- When a toy's motor reverses, this part changes which of two idlers drives the right wheel. Only one may ever be in mesh.
- Datum: the layshaft (1.0 mm) and the inner end of its ten-tooth pinion, outward positive.
- Idlers: 14 teeth, module 0.3, bore 1.62, 1.9 long. They always mesh with that pinion, 3.63 mm from the shaft.
- Targets: a 48-tooth gear 11.6 mm away at 210 degrees, or a 14-tooth idler 6.5 mm away at 263 degrees (0 rearward, 90 up).
- Fixed round stops, 3 mm across: at the second target's centre, and 6.85 mm away at 199 degrees.
- Gearbox wall at -3.0, with a 3.0 mm hole round the shaft; cover at +2.35.
- A spring at -4.6 pushes outward with 0.24 N.
- 300,000 a year.

The layshaft itself can do the shifting, if friction drags the part round with it. The hub therefore passes through the wall's hole to the spring, which presses its other end on the pinion. With a friction of 0.2 at 0.8 mm radius, that end alone gives 0.24 x 0.2 x 0.8 = 0.04 mN m.

Its weight must not fight that. The two posts stand about 155 degrees apart, so the idlers nearly balance. Some 0.15 g at 0.8 mm makes only 0.001 mN m.

The plate is 1 mm thick with ends of 2.7 mm radius round the posts. Each end meets a 3 mm stop when its idler is at the right mesh distance, and the swing between is 22 degrees.

Acetal slides on the steel shaft and the pinion, and lets the posts be moulded on. They are 1.5 mm across, for idlers bored 1.62. The 4.6 mm long hub keeps the plate square.

The model, in CadQuery:

```python
"""Rocker. It carries the forward and the spin idler round the layshaft, so that only one can be in mesh; origin on that shaft, 12.5 inward of the pinion's inner end. Outward is -X, rearward +Y, up +Z."""

import math
import cadquery as cq

SEAM = 0.1  # gap between a post's shoulder and its idler
AXLE_Y, AXLE_Z = -7.6, 12.7
MODULE = 0.3
SHIFT = 0.1
PINION_TEETH = 10
IDLER_TEETH = 14
OUTPUT_TEETH = 48
SHAFT_D = 1
RUN = 0.12
POST_D = 1.5
IDLER_X = 12.8
CASE_X = 14.85
LAST_X = 12.5
LAY_REACH = 11.6
LAY_RISE = 30
REVERSER_RISE = -4
SWING, ROCKER_X, ROCKER_THICK, STOP_D = 22, 11.2, 1, 3  # with one of the rocker's idlers in mesh, the other's teeth stand at least 0.6 clear
HUB_D = 2.6
HUB_X = 7.9


def polar(centre, radius, angle):
    return centre[0] + radius * math.cos(math.radians(angle)), centre[1] + radius * math.sin(math.radians(angle))


def bearing(a, b):
    return math.degrees(math.atan2(b[1] - a[1], b[0] - a[0]))


def meet(a, from_a, b, from_b):
    """The point at these distances from a and b, to the left of the line from a to b."""
    span = math.dist(a, b)
    return polar(a, from_a, bearing(a, b) + math.degrees(math.acos((from_a**2 + span**2 - from_b**2) / (2 * from_a * span))))


def shift_of(teeth):
    return {PINION_TEETH: SHIFT, IDLER_TEETH: 0}.get(teeth, -SHIFT)


def centres(a, b):
    return MODULE * ((a + b) / 2 + shift_of(a) + shift_of(b))


AXLE = (AXLE_Y, AXLE_Z)
LAY = polar(AXLE, LAY_REACH, LAY_RISE)
ORBIT, IDLER_PAIR = centres(PINION_TEETH, IDLER_TEETH), centres(IDLER_TEETH, IDLER_TEETH)
IDLER = meet(AXLE, centres(IDLER_TEETH, OUTPUT_TEETH), LAY, ORBIT)
REVERSER = polar(AXLE, centres(IDLER_TEETH, OUTPUT_TEETH), REVERSER_RISE)
SPIN_IDLER = polar(LAY, ORBIT, bearing(LAY, meet(LAY, ORBIT, REVERSER, IDLER_PAIR)) + SWING)  # out of mesh
ROCKER_R = IDLER_PAIR - STOP_D / 2


def stepped(at, *rims):
    """A solid round body along X at (y, z), through (distance outward, diameter)."""
    profile = [(-rims[0][0], 0), *[(-s, d / 2) for s, d in rims], (-rims[-1][0], 0)]
    return cq.Workplane("XY", origin=(0, *at)).polyline(profile).close().revolve(360, (0, 0, 0), (1, 0, 0))


def idler_post(at, start):
    """A shoulder and the post that an idler runs on, on the right side."""
    end = CASE_X - 0.15
    return stepped(at, (start, STOP_D), (IDLER_X - SEAM, STOP_D - 0.05), (IDLER_X - SEAM, POST_D), (end - 0.3, POST_D), (end, POST_D - 0.5))


posts, axis = [(y - LAY[0], z - LAY[1]) for y, z in (IDLER, SPIN_IDLER)], (0, 0)
face, bore = ROCKER_X + ROCKER_THICK, SHAFT_D + RUN
middle = [sum(c) / 2 for c in zip(*posts)]

part = (
    cq.Workplane("YZ", origin=(-face, 0, 0))
    .center(*middle)
    .slot2D(math.dist(*posts) + 2 * ROCKER_R, 2 * ROCKER_R, bearing(*posts))
    .extrude(ROCKER_THICK)
)
for at in posts:
    part = part.union(idler_post(at, face))
part = part.union(stepped(axis, (HUB_X, HUB_D - 0.5), (HUB_X + 0.3, HUB_D - 0.05), (face, HUB_D), (LAST_X, HUB_D - 0.5)))  # its end rubs on the pinion
part = part.cut(stepped(axis, (HUB_X, bore + 0.2), (HUB_X + 0.2, bore), (LAST_X, bore)))

result = part
```
